This is the lower front shell of a spraying drone; it keeps mist off the circuit boards and carries lights and hose exits. Heights count from the underside of the frame plate, distances forward from the shell's open back, where a foam wall closes it. The plate reaches 132 mm forward, is 140 mm wide up to 96 mm forward and narrows evenly from there to 68 mm at its tip, and has M4 nuts 26 mm each side of centre at 111 mm and 42 mm each side at 20 mm. A hood meets the shell along a plane from 63 mm high at the back, where it is 276 mm wide, to 41 mm high at 156 mm forward. On each side sit a lamp with an M8 stud (86 mm out, 102 forward, 26 high), a hose grommet for a 16.5 mm hole (107, 74, 5) and a cable saddle with two 2.9 mm screws 10 mm apart (106, 78, 38). A 34 x 21 mm light faces forward, 19 mm high. We build 300 a year.

Thin, open at top and back and full of small fixings, the shell suits moulding in PC-ABS, which is tough enough for knocks at the field edge. The wall is 2.5 mm. The sides lean about 3 degrees, so the shell leaves the mould freely, and below a knee they draw in toward the floor.

The inside of the floor lies 22.5 mm under the frame plate, which leaves a space for the hoses. Four hollow wells rise from it to the plate. The screws go in from below, and their heads clamp only the 2.5 mm at the top of each well.

A raised frame round the front light gives its lens a recess of 46 x 27 mm. That frame faces forward, across the draw, so it needs a slide. The holes for lamps, hoses, saddles and the light's leads are drilled afterwards in a jig; at 300 a year this costs less than more slides. Shallow grooves mark the corners.

CAD program (CadQuery, mm):

```python
"""Nose: the lower front shell. It points to -y, with its open back at y = -404; the underside of the frame plate, here the lower plate, lies at z = 409."""

import math
import cadquery as cq

PLATE_T = 1.5
LOWER_Z = 409
RAIL_H = 60
UPPER_Z = LOWER_Z + PLATE_T + RAIL_H
DECK_Z = UPPER_Z + PLATE_T
LIGHT_WAY = -14
NOSE_R, NOSE_WALL, NOSE_BACK, NOSE_FLOOR, NOSE_KNEE = 4, 2.5, -404, 384, 404
NOSE_PLAN = [(37, -556), (62, -531), (114, -468), (134, -404)]
NOSE_DRAFT = 0.0004  # share of the plan lost for each millimetre downward
SEAM = [(-560, 450), (NOSE_BACK, DECK_Z)]
NOSE_SCREWS = [(side * x, y) for side in (-1, 1) for x, y in ((26, -515), (42, -424))]
LAMP_AT, UNION_AT, SADDLE_AT = (0.42, 435), (0.86, 414), (0.8, 447)  # share of the cheek's length, height
SADDLE_SCREWS = [(-5, 0), (5, 0)]


def both_sides(half):
    """The corners of a symmetric outline from those of its right half."""
    return [*half, *[(-x, *rest) for x, *rest in reversed(half)]]


def rod(start, height, d, end_d):
    """An upright cone from a point."""
    return cq.Solid.makeCone(d / 2, end_d / 2, height, cq.Vector(*start))


def pad(size, corner, at, depth, taper):
    """A rounded rectangle on a workplane, extruded with draft."""
    (w, h), less = size, abs(depth) * math.tan(math.radians(taper))
    ends = [
        cq.Sketch().rect(w - 2 * k, h - 2 * k).vertices().fillet(corner - k).moved(cq.Location(cq.Vector(0, 0, z)))
        for z, k in ((0, 0), (depth, less))
    ]
    return at.placeSketch(*ends).loft(ruled=True)


SIDES = (1, -1)


def nose_ring(z, share=1):
    """The plan of the nose at a height; it shrinks toward the floor for draft."""
    k = share * (1 - (DECK_Z - z) * NOSE_DRAFT)
    return [(x * k, NOSE_BACK + (y - NOSE_BACK) * k, z) for x, y in NOSE_PLAN]


def nose_face(index, share, z, side=1):
    """A plane on the outside of the nose: 0 is the front and 2 the cheek; x lies level and z points out."""
    a = cq.Vector(*both_sides(nose_ring(z))[index - 1])
    b = cq.Vector(*nose_ring(z)[index])
    rise = cq.Vector(*nose_ring(z + 10)[index]) - b
    out = (b - a).cross(rise).normalized()
    at = a + (b - a) * share + out * NOSE_R
    out = cq.Vector(side * out.x, out.y, out.z)
    return cq.Plane(origin=(side * at.x, at.y, at.z), xDir=cq.Vector(0, 0, 1).cross(out), normal=out)


def under_seam():
    """All that lies below the joint between nose and hood, as far as the open back."""
    (y0, z0), (y1, z1) = SEAM
    corners = [(y0 - 60, z0 - 60 * (z1 - z0) / (y1 - y0)), (y1, z1), (y1, 300), (y0 - 60, 300)]
    return cq.Workplane("YZ").polyline(corners).close().extrude(250, both=True)


def nose_skin(inset=0):
    """The full body of the nose, with its edges rounded; it runs on past the open back."""
    top, knee, floor = [
        both_sides([*ring, (ring[-1][0], NOSE_BACK + 40, ring[-1][2])])
        for ring in (nose_ring(DECK_Z + 10), nose_ring(NOSE_KNEE), nose_ring(NOSE_FLOOR + NOSE_R, 0.84))
    ]
    outlines = [top, floor]
    for upper, lower in ((top, knee), (knee, floor)):
        outlines += [[upper[i - 1], upper[i], lower[i], lower[i - 1]] for i in range(len(upper))]
    faces = [
        cq.Face.makeFromWires(cq.Wire.makePolygon([cq.Vector(*p) for p in corners], close=True))
        for corners in outlines
    ]
    body = cq.Solid.makeSolid(cq.Shell.makeShell(faces)).clean()
    shells = body.shell([], NOSE_R - inset).Shells()
    return cq.Workplane(obj=cq.Solid.makeSolid(max(shells, key=lambda s: s.Area())))


BADGE_PLANE = nose_face(0, 0.5, 428)
# plane, places on it, diameter
NOSE_HOLES = [
    (BADGE_PLANE, [(LIGHT_WAY, 0)], 4),
    *[
        (nose_face(2, *at, side), spots, d)
        for side in SIDES
        for at, spots, d in ((LAMP_AT, [(0, 0)], 8.5), (UNION_AT, [(0, 0)], 16.5), (SADDLE_AT, SADDLE_SCREWS, 3.2))
    ],
]


def make_nose():
    nose = nose_skin().intersect(under_seam()).cut(nose_skin(NOSE_WALL))

    # seams down the corners
    seam_floor = nose_skin(0.6)
    for side in SIDES:
        at = cq.Plane(
            origin=nose_face(2, 0.06, NOSE_KNEE, side).origin,
            xDir=nose_face(2, 0, NOSE_KNEE, side).xDir,
            normal=(0, 0, 1),
        )
        nose = nose.cut(cq.Workplane(at).box(1.4, 8, 140).cut(seam_floor))

    # wells up to the lower plate
    for x, y in NOSE_SCREWS:
        nose = nose.union(cq.Workplane(obj=rod((x, y, NOSE_FLOOR + 1), LOWER_Z - NOSE_FLOOR - 1, 14, 13)))
        nose = nose.cut(cq.Workplane(obj=rod((x, y, NOSE_FLOOR - 1), LOWER_Z - NOSE_WALL - NOSE_FLOOR + 1, 10, 9)))
    nose = nose.cut(
        cq.Workplane("XY", origin=(0, 0, LOWER_Z - 4)).pushPoints(NOSE_SCREWS).circle(4.5 / 2).extrude(4)
    )

    # the frame round the front light
    nose = nose.union(pad((54, 34), 3, cq.Workplane(BADGE_PLANE).workplane(offset=-1), 3, 8))
    nose = nose.cut(pad((46, 27), 2, cq.Workplane(BADGE_PLANE).workplane(offset=2), -2, 8))

    for plane, spots, d in NOSE_HOLES:
        nose = nose.cut(cq.Workplane(plane).workplane(offset=1).pushPoints(spots).circle(d / 2).extrude(-6))
    return nose


result = make_nose()
```
